Hot compressed refrigerant must get from a compressor to an oil separator. The compressor shakes on rubber mounts; the separator is bolted down. 120 a year.

Datum: the mouth of the compressor's socket, in mm rearward, outward (toward the case's side) and up.

- Compressor socket at (0, 0, 0), separator socket at (65, 58, 10). Both open outward, have a 6.1 bore and are 8 deep.
- Case side wall 98.8 outward; roof 191 up.
- Pressure up to 26 bar; must bear 78 bar.
- Refrigerant and ester oil inside; joints permanently tight.
- The line must flex without loading its joints hard.

The direct way between these sockets is short and stiff, so the compressor's movement would go straight into the joints. I send the pipe up and over instead: 97.5 mm up from the compressor, 65 mm across, then 87.5 mm down. The loop makes about 326 mm of pipe between the sockets that can bend and twist. How long it lasts under vibration is to be tested.

Copper tube of 6 × 0.8 mm fits the sockets with 0.05 mm all round for braze. At 78 bar its wall carries 7.8 × 2.2 / 0.8 = 21 MPa.

The loop stands in one plane 77.5 mm outward, about 18 mm clear of the case wall. Its four bends have a 12 mm radius, twice the diameter, so one bending tool makes them all. The shorter end keeps 15.5 mm straight, of which 8 mm enters the socket.

The model, in CadQuery:

```python
"""Discharge pipe, in the case's coordinates: x rearward, y inward (outward is -y), z up.

The mouth of the compressor's socket, the brief's datum, is at (360, -120, 152.5).
"""

import cadquery as cq

Y = cq.Vector(0, 1, 0)

FOOT_H = 15
BASE_T = 2.5
THIN = 1.2
FLOOR = FOOT_H + BASE_T
SOCKET = 8
LIQUID = (6, 4.4)
BOX_Y = (72, 208)
PLATES = (76, 206, 30)
STUB = 15
SPACER = 30
PORT_Y = BOX_Y[1] - THIN - SPACER - PLATES[2] - STUB
PIPE_Y = PORT_Y - 32
SEPARATOR_Y = PORT_Y + 27.5
POT_AT = cq.Vector(335, -25, FLOOR)
POT_STUBS = {"discharge": cq.Vector(25, -95, 135)}
OIL_AT = cq.Vector(425, -138, FLOOR)
OIL_STUBS = {"in": cq.Vector(0, -40, 145)}
WARM_Y = OIL_AT.y - (SEPARATOR_Y - PIPE_Y)


def jumper(size, y, start, *via, end):
    """A pipe between two sockets that open toward -y; its middle lies in the plane y."""
    middle = [(x, y, z) for x, z in [(start.x, start.z), *via, (end.x, end.z)]]
    path = cq.Wire.makePolygon([start, *middle, end]).fillet(2 * size[0])
    return (
        cq.Workplane("XZ", origin=start.toTuple())
        .circle(size[0] / 2)
        .circle(size[1] / 2)
        .sweep(path)
    )


start = POT_AT + POT_STUBS["discharge"] + Y * SOCKET
end = OIL_AT + OIL_STUBS["in"] + Y * SOCKET
crest = 250

result = jumper(LIQUID, WARM_Y, start, (start.x, crest), (end.x, crest), end=end)
```
